Each leg of our 2.3 kg humanoid turns about a vertical axis under the trunk. This part holds that joint's bearings; 600 a year.

Put the datum on the axis, with z = 11.5 at the underside of the trunk's 1.5 mm floor and y back. Two ball bearings, 21 mm outside and 4 mm wide, sit one above the other on the hub. The upper one ends flush at z = 11.5, where the floor retains its outer ring; a 17.8 mm hole in the floor clears the inner ring and passes the hub. The lower one lies at z = 2 to 6 on a wave washer 20.6 mm across, which needs 1 mm of height and pushes up with 30 N. The outer rings must slide. The hub inside has a 15 mm journal, and the leg's fork turns just under z = −0.5.

M2 screws come down through the floor at x = ±9, y = −12.5. The servo above the floor has M2 threads, 5 mm deep, at x = ±7.5, y = 19.5, reached from below.

Each bearing sees 124 N sideways in one-foot standing and 527 N when one hip servo stalls. It is in plain view under the trunk, indoors.

Both bearings must be in line, so they share one bore made in a single set-up. The part is a round boss on an oblong flange, which suits milling from 6061-T6 flat bar.

The bore is 21.02 mm, so the outer rings slide and the washer can push them up. At the bottom a 1 mm lip with a 17 mm hole supports the washer and passes the 15 mm journal. The floor holds the upper outer ring down, so no cover or circlip is needed. The boss is 25 mm outside, which leaves a 2 mm wall round the bearings. It ends at z = 0, 0.5 mm above the fork.

The flange is 26 mm wide and 4.5 mm thick. In front it is tapped M2, and a 5 mm screw through the floor gets 3.5 mm of thread. The tail is thinned to 3 mm. An 8 mm screw passes tail and floor and still has 3.5 mm in the servo.

It is anodised black for looks, with the bearing seat masked to keep its fit.

CAD program (OpenSCAD, mm):

```openscad
// Yaw housing. The black boss and flange under the trunk's floor, which holds the bearings in the one bore; its tail points back.

$fn = 96;
eps = 0.01;

M2 = 2;
M2_FREE = 2.4;
LEG_TAIL = 30;
LEG_HOLE_X = 7.5;
LEG_OUTPUT_ROWS = [11, 19.5];
HIP_FORK_TOP = 37.5;
YAW_BOSS_D = 25;
YAW_FLANGE_W = 26;
YAW_FLANGE_T = 4.5;
YAW_TAIL_T = 3;
YAW_CORNER = 2;
YAW_FRONT = -15;
// two screws through the floor from above, two into the servo from below
YAW_FRONT_SCREWS = [[-9, -12.5], [9, -12.5]];
YAW_ROWS = [LEG_OUTPUT_ROWS[1]];
YAW_BEARING = [15, 21, 4];  // 6702: bore, outside, width
YAW_SEAT = YAW_BEARING[1] + 0.02;
YAW_GAP = 0.5;
YAW_LIP = 1;
YAW_LIP_D = 17;
TORSO_FLOOR = 49.5;
YAW_H = TORSO_FLOOR - HIP_FORK_TOP - YAW_GAP;

YAW_TAIL_SCREWS = [for (s = [-1, 1], y = YAW_ROWS) [s * LEG_HOLE_X, y]];

half = YAW_FLANGE_W / 2;
seat = YAW_SEAT / 2;
lip = YAW_LIP_D / 2;
c = 0.3;

module flange() {
    difference() {
        translate([0, 0, YAW_H - YAW_FLANGE_T])
            linear_extrude(YAW_FLANGE_T)
                offset(r = YAW_CORNER) offset(delta = -YAW_CORNER)
                    translate([-half, YAW_FRONT])
                        square([YAW_FLANGE_W, LEG_TAIL - YAW_FRONT]);
        // thinner tail
        translate([-half - 1, half, 0])
            cube([YAW_FLANGE_W + 2, LEG_TAIL - half + 1, YAW_H - YAW_TAIL_T]);
    }
}

module bearing_bore() {
    rotate_extrude()
        polygon([
            [0, -eps], [lip, -eps], [lip, YAW_LIP], [seat, YAW_LIP],
            [seat, YAW_H - c], [seat + c, YAW_H],
            [seat + c, YAW_H + eps], [0, YAW_H + eps]
        ]);
}

module bores(spots, d) {
    for (at = spots)
        translate([at[0], at[1], -eps])
            cylinder(d = d, h = YAW_H + 2 * eps);
}

difference() {
    union() {
        flange();
        cylinder(d = YAW_BOSS_D, h = YAW_H);
    }
    bearing_bore();
    bores(YAW_FRONT_SCREWS, M2);
    bores(YAW_TAIL_SCREWS, M2_FREE);
}
```
